This is the top panel of a toy tank's hull; it carries the turret, a battery box and an aerial. Take x forward from the hull's middle and y to the left.

The hull sides stand 70 mm apart. They have 10.2 x 3.2 mm slots at x -70, -12 and 52, and 2.5 mm holes for 2.3 x 7 screws at x -45 and 34. The panel must cover the rear plate, whose outer face is at x -88.5, and stop short of the nose plate at 64.4.

Two turret walls, 60 mm long and centred at x -14, stand at y ±22, each with 8 x 3 mm tabs at x -33 and 5 and a screw from below at x -14. A hand can press 25 N down through each. Two plugs below, at (-6, ±10), must be reachable when the turret is open. The battery box is taped on at x -69. The aerial needs an M2 screw at (37.5, -4.5) and a 2.8 mm wide terminal passing down 4.2 mm behind it. We build 20,000 a year.

A flat panel with only through cuts suits laser-cut plywood, 3 mm thick to match the slots. It measures 152.5 x 70 mm between the sides. Three 10 mm tabs an edge carry the load; the middle pair sits almost under the turret's centre. Notches 1.3 mm wide and 4.5 mm deep take the side screws, which cut their thread in the notch walls.

The window is 46 x 34 mm with R3 corners, which clears both plugs and leaves 3.4 mm of wood beside the turret slots. It is also the weak section. With 25 N acting 13 mm from each side, and counting only the 14 mm of deck under the turret beyond the window, the stress is 6 x 25 x 13 / (14 x 3²) = 15 MPa. Three-ply birch bears that along its face grain, where it is good for about 60 MPa, but not across it, where only the middle ply works and about 10 MPa is the limit. So the panel must be cut with its face grain running from side to side.

The aerial gets a 2.2 mm screw hole and a 3.2 mm round hole for its terminal. The battery area stays plain for the tape.

CAD program (CadQuery, mm):

```python
"""Deck."""

import cadquery as cq

PLY = 3
SLOT_PLAY = 0.2
TAB, SHORT_TAB = 10, 8
TAB_LEAD = 0.8  # chamfer that leads a tab into its slot
M2_HOLE = 2.2
SCREW_HOLE = 2.5
NOTCH_W, NOTCH_L = 1.3, 4.5
HULL_W = 70
DECK_X = (-88.5, 64)
DECK_TABS = (-70, -12, 52)
DECK_SCREWS = (-45, 34)
DECK_WINDOW, WINDOW_R = (46, 34), 3  # under the turret: with the roof off, a finger reaches the plugs
TURRET_X = -14
TURRET_Y = 22
TURRET_TAB_X = 19
ANTENNA_AT = (37.5, -4.5)
BLADE_AT = -4.2
BLADE_HOLE = 3.2


def pair(x, y):
    """A place and its mirror image across the x axis."""
    return [(x, y), (x, -y)]


def tongue(length, reach):
    """Two tabs back to back, `reach` from tip to tip, with their corners eased."""
    return cq.Workplane("XY").rect(length, reach).extrude(PLY).edges("|Z").chamfer(TAB_LEAD)


def tabbed(span, width, tabs, notches=(), tab=TAB):
    """A panel that stands between two walls, with tabs and screw notches in both edges."""
    panel = (
        cq.Workplane("XY")
        .pushPoints([(sum(span) / 2, 0)])
        .rect(span[1] - span[0], width)
        .extrude(PLY)
    )
    for x in tabs:
        panel = panel.union(tongue(tab, width + 2 * PLY).translate((x, 0, 0)))
    for x in notches:
        panel = panel.pushPoints(pair(x, width / 2)).rect(NOTCH_W, 2 * NOTCH_L).cutBlind(PLY)
    return panel


def turret_seats(panel, x):
    """Cuts the four slots and two screw holes that meet the turret's sides."""
    return (
        panel
        .pushPoints(pair(x - TURRET_TAB_X, TURRET_Y) + pair(x + TURRET_TAB_X, TURRET_Y))
        .rect(SHORT_TAB + SLOT_PLAY, PLY + SLOT_PLAY)
        .cutBlind(PLY)
        .pushPoints(pair(x, TURRET_Y))
        .circle(SCREW_HOLE / 2)
        .cutBlind(PLY)
    )


window = (
    cq.Workplane("XY")
    .rect(*DECK_WINDOW)
    .extrude(PLY)
    .edges("|Z")
    .fillet(WINDOW_R)
    .translate((TURRET_X, 0, 0))
)

deck = tabbed(DECK_X, HULL_W, DECK_TABS, DECK_SCREWS)
deck = (
    turret_seats(deck, TURRET_X)
    .cut(window)
    .pushPoints([ANTENNA_AT])
    .circle(M2_HOLE / 2)
    .cutBlind(PLY)
    .pushPoints([(ANTENNA_AT[0] + BLADE_AT, ANTENNA_AT[1])])
    .circle(BLADE_HOLE / 2)
    .cutBlind(PLY)
)

result = deck
```
